A crane's floor leg is made of two box tubes, both 90 mm high and 50 mm wide, joined by a slanted butt weld. We don't want the load to depend on that weld alone. Design a reinforcement for the sides of the joint, one on each side.

Datum is the leg's hinge, x along the leg, z up. The rear tube's centre is at z = 0, the front tube's at z = -25. The joint runs from x = 258 at the top to x = 339 at the bottom. Tube corners have 9 to 10 mm radii. The base's side plates end at x = 230 and must not be touched when the leg folds. The floor is at z = -109; keep 25 mm clear.

The wheel pushes up with 6.4 kN at x = 1,451. Proof load is 150%. Four per crane, 8,000 a year.

I size the pair to carry the whole moment if the butt weld gave nothing. At the joint's lower end the moment is 6.4 kN x (1,451 - 339) = 7.1 kN·m. Two 10 mm plates, 99 mm high there, see 217 MPa, or 325 MPa at proof load, so S355 is enough. They are laser-cut, welded on and coated with the leg.

The plate runs from x = 238 to x = 435. It is 8 mm clear of the base's side plates with the leg down, but only 5 mm clear of their upper corners as the leg folds, so the weld on its rear edge must reach less than 5 mm from the plate. It grips the front tube for 96 mm or more past the joint, but the rear tube for only 20 mm at the top and about 80 mm at the bottom. Its top edge slopes from z = 42 to z = 17, following the step between the tubes. The bottom is flush with the front tube's underside, 39 mm above the floor. At the rear the lower corner is cut back to the higher tube.

Where these edges run along the tubes' rounded corners, they leave a groove for the weld. The weld ends remain the places to watch in a fatigue test.

The part in OpenSCAD (millimetres):

```openscad
// Fish plate, drawn lying flat: x runs along the leg from its hinge, and y is the leg's z.

$fn = 96;

LEG_H = 90;  // the front tube
THICK = 10;
FLOOR = 64;  // top of the base's floor plate, above the ground
LEG_Z = 84;
LEG_PIVOT_Z = FLOOR + LEG_H / 2 + 0.2;
DROP = LEG_PIVOT_Z - LEG_Z;
FISH_X = [238, 435];
FISH_TOP = [42, 17];

function unit(v) = v / norm(v);

// The arc of radius r that rounds the convex corner p, between its neighbours a and b.
function fillet(a, p, b, r) =
    let (
        u = unit(a - p),
        v = unit(b - p),
        half = acos(u * v) / 2,
        centre = p + unit(u + v) * r / sin(half),
        start = atan2(u.x, -u.y),
        sweep = 180 - 2 * half,
        steps = ceil($fn * sweep / 360)
    )
    [for (i = [0:steps])
        let (angle = start + sweep * i / steps)
        centre + r * [cos(angle), sin(angle)]];

// A cut plate about z = 0, from corners (x, y, radius), listed counterclockwise.
module plate(thickness, corners) {
    n = len(corners);
    xy = [for (c = corners) [c.x, c.y]];
    linear_extrude(height = thickness, center = true)
        polygon([
            for (i = [0:n - 1])
                let (radius = corners[i][2])
                each radius > 0
                    ? fillet(xy[(i + n - 1) % n], xy[i], xy[(i + 1) % n], radius)
                    : [xy[i]]
        ]);
}

rear = FISH_X[0];
front = FISH_X[1];
low = -DROP - LEG_H / 2;

plate(THICK, [
    [rear, low + 30, 0],
    [rear + 14, low, 5],
    [front, low, 10],
    [front, FISH_TOP[1], 10],
    [rear, FISH_TOP[0], 0]
]);
```
